- An upright plate that closes the wing tip of a one-metre drone and hinders air from spilling round it.
- Datum: leading edge of the wing root, on the chord plane. The tip section runs from 10 mm ahead to 40 mm aft, and is 9.4 mm thick.
- The aileron's trailing edge reaches 83 mm aft beside the plate, just above the chord plane at rest, and swings 20° each way.
- Two screw holes wait in the tip, 2.5 and 25.5 mm aft, 1.5 mm below the chord plane, for 2.2 mm screws.
- Side load at 30 m/s: about 2 N. It also touches grass on landing.
- Mass counts double here, as it slows the roll.
- 600 a year; left and right alike.

Mass at the tip is the thing to save. Fluted polypropylene 4 mm thick, with 0.35 mm skins, makes this plate weigh about 3 g, where a solid one would weigh 13 g. It also bends and springs back in grass. A router cuts it from sheet with no tooling.

The plate is 110 mm long and 52 mm high, most of it above the wing. At rest it covers the aileron's end but for the lowest corner of the trailing edge, and it covers all of it when raised. When lowered, the trailing edge drops below the plate, and I accept some leakage there. The inside corner keeps the cutter's 1.6 mm radius.

Screws would crush hollow sheet. The two holes are therefore 3.7 mm, for nylon bushes that carry the clamping force. The flutes run fore and aft, and one is centred on the line of the holes, so both bushes stand between webs and cut none. With no worked face, the plate fits either tip.

CAD program (CadQuery, mm):

```python
"""Tip plate, lying flat: x runs forward from the root's leading edge and y upward, with the chord plane at y = 43.

In the constants' names, Y means forward and Z means up, as on the aircraft.
"""

import cadquery as cq

SPAN = 1000
CHORD_Z = 43  # height of the chord plane
TIP_T = 4
TIP_SCREW_Y = -14
TIP_SCREW_Z = CHORD_Z - 1.5
TIP_SCREW_PITCH = 23
TIP_PLATE = ((13, 42), (4, 58), (-10, 68), (-70, 84), (-74, 69), (-97, 52), (-62, 32), (6, 33))  # forward, up
SKIN = 0.35
STAB_FLUTE = 5.5
ROUTER_R = 1.6  # inside corners keep the cutter's radius
BUSH_HOLE = 3.7
SIDES = (1, -1)


def tip_plate():
    return (
        cq.Workplane("XY")
        .polyline(TIP_PLATE)
        .close()
        .pushPoints([(TIP_SCREW_Y + s * TIP_SCREW_PITCH / 2, TIP_SCREW_Z) for s in SIDES])
        .circle(BUSH_HOLE / 2)
        .extrude(TIP_T)
        .edges(cq.selectors.NearestToPointSelector((*TIP_PLATE[4], TIP_T / 2)))
        .fillet(ROUTER_R)
    )


def flutes(plate, pitch, through):
    """The middles of the flutes that a piece spans, one of which lies at y = through."""
    box = plate.val().BoundingBox()
    return [through + k * pitch for k in range(round((box.ymin - through) / pitch) - 1, round((box.ymax - through) / pitch) + 2)]


def fluted(plate, thickness, pitch, through):
    channels = (
        cq.Workplane("YZ")
        .pushPoints([(y, thickness / 2) for y in flutes(plate, pitch, through)])
        .rect(pitch - SKIN, thickness - 2 * SKIN)
        .extrude(SPAN / 2, both=True)
    )
    return plate.cut(channels)


TIP_FLUTES = (TIP_T, STAB_FLUTE, TIP_SCREW_Z)

result = fluted(tip_plate(), *TIP_FLUTES)
```
